One end of a hand-driven worm shaft runs in a taper roller bearing, and this piece holds the bearing's cup in the gearbox wall and closes the hole. Zero is the face that seats against the wall's shim pack. The hole is 46 mm, in a flat 70 mm wide, with three M5 threads on a 56 mm circle. The cup is 40 mm in diameter and 11 mm wide, and its back must sit 2.5 mm inside the zero face. The rollers' cage needs free room behind the cup. The shaft is 16 mm there and ends 0.75 mm inside zero. Thrust outward reaches 3.2 kN when the engine on the stand pulls that way. Grease inside, garage dirt outside. Bearing play is set by the shims. Quantity: 1,000 a year.

Cup seat and spigot must be concentric, so both are turned in one chucking from free-cutting steel bar, 11SMnPb30, then zinc plated.

The spigot is 45.95 mm and 14 mm long, with a chamfered lead-in. Its bore is 39.96 mm, a light press on the cup, and leaves a 3 mm wall. The cup rests on a shoulder 2.5 mm inside the flange face. Behind it a 34 mm recess, 4 mm deep, clears the cage and leaves 2.25 mm beyond the shaft's end.

The flange is 70 mm across and 8 mm thick, so 6.5 mm remains over the recess and no seal is needed. Three countersunk M5 screws share the 3.2 kN, about 1.1 kN each, and their heads lie flush.

CAD program (FreeCAD, mm):

```python
"""Blind cap."""

import math

import FreeCAD as App
import Part
from FreeCAD import Vector

CUP_PRESS = 0.04  # P7
SLIP = 0.05
BEARING_D = 40
CUP_W = 11
CAP_D, CAP_T, CAP_PCD = 70, 8, 56
CAP_SPIGOT, CAP_SPIGOT_L, CAP_RELIEF, CAP_RELIEF_L, CAP_HOLE = 46, 14, 34, 2, 17.5
CAP_SEAL_D, CAP_SEAL_W, LEAD_IN = 28, 7, 0.5
CUP_FLOOR = CUP_W + LEAD_IN - CAP_SPIGOT_L


def turned(profile):
    """A round piece about z, from its (diameter, z) corners."""
    points = [Vector(d / 2, 0, z) for d, z in profile]
    face = Part.Face(Part.makePolygon([*points, points[0]]))
    return face.revolve(Vector(0, 0, 0), Vector(0, 0, 1), 360)


def cap_spigot():
    """(diameter, z) from the spigot's lead-in to the flange."""
    d = CAP_SPIGOT - SLIP
    return [(d - 2 * LEAD_IN, -CAP_SPIGOT_L), (d, 2 * LEAD_IN - CAP_SPIGOT_L), (d, 0), (CAP_D, 0)]


def cap_bore(sealed):
    """(diameter, z) from the mouth inward: the cup's seat, room for the cage, then the seal's seat or room for the shaft's end."""
    d, relief = BEARING_D - CUP_PRESS, CUP_FLOOR + CAP_RELIEF_L
    seat = [(d + 2 * LEAD_IN, -CAP_SPIGOT_L), (d, LEAD_IN - CAP_SPIGOT_L), (d, CUP_FLOOR), (CAP_RELIEF, CUP_FLOOR)]
    if sealed:
        return [*seat, (CAP_RELIEF, relief), (CAP_SEAL_D + 2 * LEAD_IN, relief), (CAP_SEAL_D, relief + LEAD_IN), (CAP_SEAL_D, relief + CAP_SEAL_W), (CAP_HOLE, relief + CAP_SEAL_W)]
    return [*seat, (CAP_RELIEF, relief + 2), (0, relief + 2)]


def csk_hole(x, y, d, csk_d):
    """A through hole with a 90 degree countersink in the cap's outer face."""
    hole = Part.makeCylinder(d / 2, CAP_T + 2, Vector(x, y, -1))
    sink = Part.makeCone(csk_d / 2, 0, csk_d / 2, Vector(x, y, CAP_T), Vector(0, 0, -1))
    return hole.fuse(sink)


sealed = False

bore = cap_bore(sealed)
cap = turned([*bore[::-1], *cap_spigot(), (CAP_D, CAP_T - 0.5), (CAP_D - 1, CAP_T), (bore[-1][0], CAP_T)])
for angle in (90, 210, 330):
    a = math.radians(angle)
    cap = cap.cut(csk_hole(CAP_PCD / 2 * math.cos(a), CAP_PCD / 2 * math.sin(a), 5.5, 11.2))

result = cap
Part.show(result)
```
